- Closes one end of the cross beam in a robot track's welded steel leg.
- The beam is a square tube, 300 × 300 mm with a 12.5 mm wall and outside corners of radius 25. Its end is sawn square.
- The cap is welded on all round from outside, and the weld must not stand out past the tube's sides.
- It may add up to 10 mm to the beam's length.
- The inside of the tube must stay open to the air.
- It carries no load. It stands indoors and is painted with the leg.
- 1,600 a year.

With no load to carry, the cap only has to cover the tube and take a weld. A flat laser-cut blank of 6.35 mm S235 does both, with no bending or machining, and welds readily to the tube.

It measures 288 × 288 mm, 6 mm inside the tube on every side. That leaves a ledge on the tube's end for a fillet weld within the outline. The corner radius of 19 is the tube's 25 less the same 6, so the ledge stays even round the corners. The plate still overlaps the 12.5 mm wall by 6.5 mm.

Two windows of 122 × 36 near the upper edge keep the tube open to the air. They lie wholly inside the tube's bore, clear of the weld. The cut edges are tumbled before welding.

The part in OpenSCAD (millimetres):

```openscad
// Leg cap.

$fn = 96;

PANEL = 6.35;
LEG_TUBE = [300, 300, 12.5];
eps = 0.1;

module window(width, height, radius = 2) {
    offset(r = radius)
        square([width - 2 * radius, height - 2 * radius], center = true);
}

module leg_cap_blank() {
    difference() {
        window(LEG_TUBE[0] - 12, LEG_TUBE[1] - 12, 19);
        for (x = [-71, 71])
            translate([x, 110])
                window(122, 36, 4);
    }
}

linear_extrude(height = PANEL)
    leg_cap_blank();
```
